- Job: keeps an earth wire's ring lug in place under its screw on a motor housing, so that the wire can't swing round and work loose.
- Seat: a channel 9.2 mm wide, 1 mm deep and at least 12 mm long, open at one end or both, with an M4 thread in its floor, at least 6 mm from either end.
- Lug: ring 8 mm across and 0.8 mm thick; its barrel, 3.2 mm thick, starts 6 mm from the screw and leaves square to the channel.
- Above the lug: a spring washer 7.6 mm across and a pan-head screw.
- The lug may swing by 45° at most while the screw is tightened.
- Outdoors, hosed down, with solvent about.
- 1,600 a year.

Two things must not turn: the clamp in its channel, and the lug in the clamp. A small saddle of 1 mm stainless 304 does both. It is laser-cut, and its two cheeks are bent up over a mandrel. Stainless stands the wet without paint, which would spoil the contact.

The base is 9 mm wide and lies between the channel's walls with 0.2 mm of play. It is as thick as the channel is deep, so the lug lies level with the housing and its barrel can leave over the edge.

The cheeks stand across the channel, 10 mm apart inside, so the 8 mm ring drops in freely. When the lug swings, its barrel meets a cheek's corner after about 35°. The cheeks are 3.5 mm high, enough to catch the barrel. The 4.5 mm hole clears the M4 screw.

The part in build123d (millimetres):

```python
"""Earth clamp. A saddle whose cheeks keep the earth wire's ring lug from turning under the screw's head."""

from build123d import *

CLEAR = {3: 3.4, 4: 4.5, 5: 5.5}  # clearance holes
CLAMP_T, CLAMP_L, CLAMP_W, CLAMP_H = 1, 9, 12, 3.5


def both_sides(half):
    """A closed list of corners (x, y, radius) from the half of it that lies at x >= 0."""
    return [*half, *((-x, *rest) for x, *rest in reversed(half) if x)]


def outline(corners, plane=Plane.XY):
    """A sketch through corners (x, y) or (x, y, radius), counter-clockwise."""
    with BuildSketch(plane) as sketch:
        with BuildLine():
            Polyline(*(c[:2] for c in corners), close=True)
        make_face()
        for x, y, radius in (c for c in corners if len(c) > 2 and c[2]):
            fillet(sketch.vertices().sort_by_distance((x, y, 0))[0], radius)
    return sketch.sketch


outer, inner = CLAMP_W / 2, CLAMP_W / 2 - CLAMP_T
with BuildPart() as part:
    extrude(outline(both_sides([(outer, 0, 2 * CLAMP_T), (outer, CLAMP_H), (inner, CLAMP_H), (inner, CLAMP_T, CLAMP_T)]), Plane.YZ), CLAMP_L / 2, both=True)
    Hole(CLEAR[4] / 2)

result = part.part
```
